- One of two side rims that carry a removable steel deck over a robot's electronics. Liquid is handled above the deck, and some runs down the 0.4 mm gap beside it.
- Datum: the side panel's inner face, at rim level and mid-length; distances inward from there, in mm.
- Deck: underside 2.5 above the rim, on three M4 standoffs 32.5 inward, 115 apart, each needing a 7.1 hole.
- Foam seal: 10 wide, from 14.5 to 24.5 inward, flat all along.
- Cross sills close the rim at both ends, 189 from the middle. Their tops lie 1.5 below rim level from 12 to 39 inward, and 13.5 below it nearer the panel. From 40.5 inward their flanges lie at rim level and carry the foam on.
- Two M4 screws come through the side panel, 148 and 183 from the middle toward the robot's front, 2.5 below rim level. Their tips reach 8.5 inward; their nuts on the panel are 7.9 across and 2 high.
- Load: 130 N, shared by the three standoffs.
- Water must get away without crossing the seal.
- 2,000 a year.

The seal needs a flat shelf, and the water needs a lower path beside it. A Z-fold in 1.5 mm DC01 gives both: a gutter 10.5 mm wide and 12 mm deep against the side panel, then a 30 mm shelf at rim level. The piece is 378 mm long, and the gutter is open at its ends, so water runs out over the lowered ends of the cross sills. The panel's screws end 2 mm short of the gutter's wall, and 5.5 mm stays free under their nuts for the water.

A plain angle would be one fold cheaper, but water from the gap would then stand against the foam.

The fold's outside radius ends 13.5 mm from the panel, 1 mm before the foam begins. The standoff holes lie on the dry side of the foam and keep 4.4 mm to the free edge.

At the panel the bending stress is 130 N × 32.5 mm / (378 × 1.5² / 6 mm³) = 30 MPa if the weld runs the whole length. The ledge is stitch welded: with stitches on a third of the length, the least to allow, the stress is three times that, 90 MPa, still below the 140 MPa at which the softest DC01 yields. The ledge is laser cut, folded, welded in and coated with the body. Paint does not bridge the gaps between stitches, so the seams along the panel and on the cross sills are sealed before coating; otherwise the gutter would drip on the electronics.

CAD program (CadQuery, mm):

```python
"""Ledge."""

import cadquery as cq


def grid(xs, ys):
    return [(x, y) for x in xs for y in ys]


HALF_W = 180
SKIN = 1.5
INNER_W = HALF_W - SKIN
RIM_Y = -24
RIM_L = 378
LEDGE_W, GUTTER_W, GUTTER_H = 40.5, 10.5, 12
DECK_SCREW_X, DECK_SCREW_PITCH, DECK_STANDOFF_HOLE = 146, 115, 7.1
DECK_SCREWS = grid((-DECK_SCREW_X, DECK_SCREW_X), [RIM_Y + k * DECK_SCREW_PITCH for k in (-1, 0, 1)])

LEDGE_HOLES = [(x - INNER_W, y - RIM_Y) for x, y in DECK_SCREWS if x > 0]


def make_ledge():
    """Origin: on the side panel, level with the rim. What runs in beside the deck falls in its gutter and leaves at the ends, outside the cross sills."""
    inside, outside = SKIN, 2 * SKIN  # bend radii
    web = -GUTTER_W - SKIN
    bottom = -GUTTER_H - SKIN
    ledge = (
        cq.Workplane("XZ")
        .moveTo(0, -GUTTER_H)
        .lineTo(-GUTTER_W + inside, -GUTTER_H)
        .tangentArcPoint((-GUTTER_W, -GUTTER_H + inside), relative=False)
        .lineTo(-GUTTER_W, -outside)
        .tangentArcPoint((-GUTTER_W - outside, 0), relative=False)
        .lineTo(-LEDGE_W, 0)
        .lineTo(-LEDGE_W, -SKIN)
        .lineTo(web - inside, -SKIN)
        .tangentArcPoint((web, -SKIN - inside), relative=False)
        .lineTo(web, bottom + outside)
        .tangentArcPoint((web + outside, bottom), relative=False)
        .lineTo(0, bottom)
        .close()
        .extrude(RIM_L / 2, both=True)
    )
    drills = cq.Workplane("XY").pushPoints(LEDGE_HOLES).circle(DECK_STANDOFF_HOLE / 2).extrude(-SKIN)
    return ledge.cut(drills)


result = make_ledge()
```
